Behind the forearm of a six-axis robot, two wire harnesses enter a tube in which they twist 180° each way. They must be held still just before it, at a set distance from a motor plate.

Take the plate's surface as z = 0 and the midpoint between two M3 threads as the origin. The threads are at y = +4 and −4 mm.
- The harnesses are up to 5.6 mm thick and stand square to the plate at x = −13, y = +4 and −4 mm.
- They are tied at z = 70 mm, each with its own cable tie, 2.5 mm wide and 1 mm thick. The ties must not creep.
- The wires may pull sideways with 5 N at the ties.
- A straight hex key must reach both screws from above.

The robot works indoors, and 400 are built a year.

Two screws in one plane and a tie point 70 mm above it call for an angle: a foot on the plate and a leg beside the wires. One strip of 2 mm DC01, 16 mm wide, is laser-cut, bent once and zinc plated.

The leg's back stands 10 mm from the screw line, which leaves 0.2 mm to a 5.6 mm harness. Because the wires lie behind the leg and the foot points the other way, the screws stay open to the key. The foot is 14 mm long, with two 3.4 mm holes 4 mm from its end, clear of the bend. The bend has a 2 mm inside radius.

At 70 mm a 4 × 2.4 mm window and two edge notches leave a bar for each tie. The leg runs 6 mm past them.

Across the two holes 9.2 mm of width is left, so the 5 N pull gives 5 × 69 / (9.2 × 2² / 6) = 56 MPa, well under the yield of about 140.

CAD program (build123d, mm):

```python
"""Medium cable bracket.

The origin is on the leg's back, at x = -10 mm in the brief; z = 0 is the plate's surface in both.
"""

from build123d import *

CENTRE = (0, 0)
CLEAR = {3: 3.4, 4: 4.5, 5: 5.5, 6: 6.6, 10: 11}


def grid(u, v, centre=CENTRE):
    return [(centre[0] + a * u, centre[1] + b * v) for a, b in ((1, 1), (-1, 1), (-1, -1), (1, -1))]


BRACKET_SHEET, BRACKET_WIDTH, BRACKET_FOOT, BRACKET_HOLE, BRACKET_TIP = 2, 16, 14, 10, 6
BRACKET_TIE = {"Short": 52, "Medium": 70, "Long": 82}  # height of the ties above the plate; this bracket is the medium one
LANE = 4  # the power and the signal harness lie so far to either side of a bracket's middle
BRACKET_SCREWS = [(0, -LANE), (0, LANE)]
TIE_NOTCH = (4, 0.8)
TIE_WINDOW = 2.4


def polygon(corners):
    """A face through corners (x, y) or (x, y, radius)."""
    with BuildSketch() as sketch:
        add(Face(Wire.make_polygon([c[:2] for c in corners])))
        for x, y, r in (c for c in corners if len(c) == 3):
            fillet(sketch.vertices().sort_by_distance((x, y, 0))[0], r)
    return sketch.sketch.face()


SIDES = {1: "+Z", -1: "-Z"}


def tie_cuts(x):
    """Two notches and a window across a strip along X, which leave a bar for each harness's tie."""
    length, depth = TIE_NOTCH
    return [polygon(grid(length / 2, TIE_WINDOW / 2, (x, 0))), *(polygon(grid(length / 2, depth, (x, s * BRACKET_WIDTH / 2))) for s in SIDES)]


def bracket_section(foot, tie):
    t = BRACKET_SHEET
    return polygon([(0, 0, 2 * t), (foot, 0), (foot, t), (t, t, t), (t, tie + BRACKET_TIP), (0, tie + BRACKET_TIP)])


tie = BRACKET_TIE["Medium"]

t = BRACKET_SHEET
with BuildPart() as bracket:
    with BuildSketch(Plane.XZ):
        add(bracket_section(BRACKET_FOOT, tie))
    extrude(amount=BRACKET_WIDTH / 2, both=True)
    with Locations(*[(BRACKET_HOLE, y, t) for _, y in BRACKET_SCREWS]):
        Hole(CLEAR[3] / 2, t)
    with BuildSketch(Plane.ZY):
        add(tie_cuts(tie))
    extrude(amount=t, both=True, mode=Mode.SUBTRACT)

result = bracket.part
```
